We need a cover for the top of a pipette's plunger knob: the face the thumb presses thousands of times a day, with up to 45 N. It also hides the nut that holds the knob.

Measure from the knob's rim. The rim is about 18 mm across outside and has a 15.8 mm bore. A snap groove 16.4 mm across runs round the bore from 2.2 to 2.8 mm below the rim. The bore is 6.7 mm deep. In the middle, an M2.5 nut, 5 mm across flats, reaches to 0.1 mm below the rim, and the end of its stud stands 0.2 mm above it. The cap goes on last, by hand, with no tools or glue. It is wiped with 70% ethanol. Make 20,000 a year.

The thumb load should bypass the snap, so an 18 mm brim lies on the knob's rim and carries it. The top is a smooth crown 2.4 mm high, with no edge under the thumb.

A 3.5 mm skirt hangs in the bore. Its bead stands 0.3 mm proud and sits just under the groove's upper edge. A long lead-in below the bead lets it push home. The skirt is about 1 mm thick, so it flexes inward as the bead passes. Acetal recovers from that and slides in easily.

The inside is hollowed to 0.9 mm above the rim, which leaves 0.7 mm over the stud and a 1.5 mm roof. It is moulded, with the parting at the brim. Two jaws form the bead.

The model, in build123d:

```python
"""Cap."""

from build123d import *

bead = 0.3
cap_d = 18
cap_h = 2.4
knob_bore = 15.8
cap_skirt = 3.5


def revolved(*corners, arc=360, mode=Mode.ADD):
    """Revolves an outline of (diameter, height) corners about Z; an arc of -180 is the front half."""
    with BuildSketch(Plane.XZ) as outline:
        Polygon(*[(d / 2, z) for d, z in corners], align=None)
    return revolve(outline.sketch, Axis.Z, arc, mode=mode)


ridge, inside = 1 - cap_skirt, knob_bore - 2.2
with BuildPart() as cap:
    with BuildSketch(Plane.XZ):
        with BuildLine():
            Polyline((0, cap_h), (0, 0), (cap_d / 2, 0))
            Spline((cap_d / 2, 0), (cap_d / 2 - 2.5, cap_h - 0.6), (0, cap_h), tangents=((-0.4, 1), (-1, 0)))
        make_face()
    revolve(axis=Axis.Z)
    revolved((0, 0), (knob_bore, 0), (knob_bore - 0.04, ridge + 0.58), (knob_bore + 2 * bead, ridge + 0.28), (knob_bore + 2 * bead, ridge), (knob_bore - 0.2, -cap_skirt), (0, -cap_skirt))
    revolved((0, -cap_skirt), (inside + 0.2, -cap_skirt), (inside, 0.2), (inside - 6, cap_h - 1.5), (0, cap_h - 1.5), mode=Mode.SUBTRACT)

result = cap.part
```
